A robot's forearm has a service hatch over its wiring. The joint under the lid must keep out oil mist and chips.

Datum: middle of the lid, lengthwise positive towards the tool.
- Lid: flat 1.5 mm steel sheet, 126 x 70 mm, corner radius 7.
- Opening in the forearm: from -51 to +49 lengthwise, ±29 across, corner radius 8. The milled face round it is at least as large as the lid.
- Four M4 screws at ±56 lengthwise, ±27 across.
- The lid is opened for service and closed again on the same seal.
- No pressure inside; 0 to 45 °C.
- The thin lid must not bow between its screws.

The yearly need is 1,000.

The seal meets oil mist, so it is nitrile rubber (NBR), as a soft closed-cell sponge. A flat gasket is cut from 3 mm sheet on a steel-rule die, which is a cheap tool for this number. A cord would need a groove milled in the forearm or in the lid.

Solid 1 mm sheet would have to be squeezed by only 0.2 mm, to 0.8, but four screws in a 1.5 mm lid can't do even that without bowing it. Solid rubber needs about 0.8 MPa for it, or 4.8 N on each millimetre of the 6 mm rim. Over the 112 mm between screws, that would bow the lid by nearly 5 mm. So solid sheet would hardly be pressed in the middle of the long sides, and oil mist could get in there.

The sponge is squeezed by 1 mm, to 2. A steel spacer ring sits in the gasket round each screw, 4.3 mm in bore, 8 mm outside and 2 mm thick, and the lid stops on it. The sponge then presses with about 0.05 MPa, or 0.3 N on each millimetre of the rim. That would still bow the 1.5 mm lid by about 0.3 mm, so the lid's designer is asked for 3 mm steel instead. It is eight times as stiff and bows by only about 0.04 mm. Nearly the whole 1 mm of squeeze is left in the middle, which also takes up small waves in the lid. The lid's designer is also asked for M4 x 12 screws, which go 7 mm into the forearm.

The outline follows the lid, and the inner edge follows the opening, so nothing hangs into the wiring. The rim is 6 mm wide along the sides and 12 and 14 mm at the ends, where the screws sit.

The screw holes are 7.5 mm, so that the sponge grips the rings while the lid is off. At least 2.3 mm of sponge remains between each ring and the opening, so no leak path starts at a screw. The screws also hold the gasket in place.

The part in CadQuery (millimetres):

```python
"""Hatch gasket. The middle of the lid is at x = -365, y = 0; x runs lengthwise towards the tool, y across, and z through the sheet."""

import cadquery as cq

GASKET, RING_HOLE = 3, 7.5  # free sponge; its holes grip steel spacer rings, 8 outside and 2 thick, on which the lid stops
HATCH_X, HATCH_HALF = (-428, -302), 35
HATCH_BOLTS = [(x, y) for x in (-421, -309) for y in (-27, 27)]


def oblong(u0, u1, v0, v1, radius, thick):
    """A plate on the XY plane with rounded corners."""
    return (
        cq.Workplane("XY")
        .center((u0 + u1) / 2, (v0 + v1) / 2)
        .rect(u1 - u0, v1 - v0)
        .extrude(thick)
        .edges("|Z")
        .fillet(radius)
    )


hatch_opening = oblong(HATCH_X[0] + 12, HATCH_X[1] - 14, -29, 29, 8, GASKET)
ring_holes = cq.Workplane("XY").pushPoints(HATCH_BOLTS).circle(RING_HOLE / 2).extrude(GASKET)

result = (
    oblong(*HATCH_X, -HATCH_HALF, HATCH_HALF, 7, GASKET)
    .cut(hatch_opening)
    .cut(ring_holes)
)
```
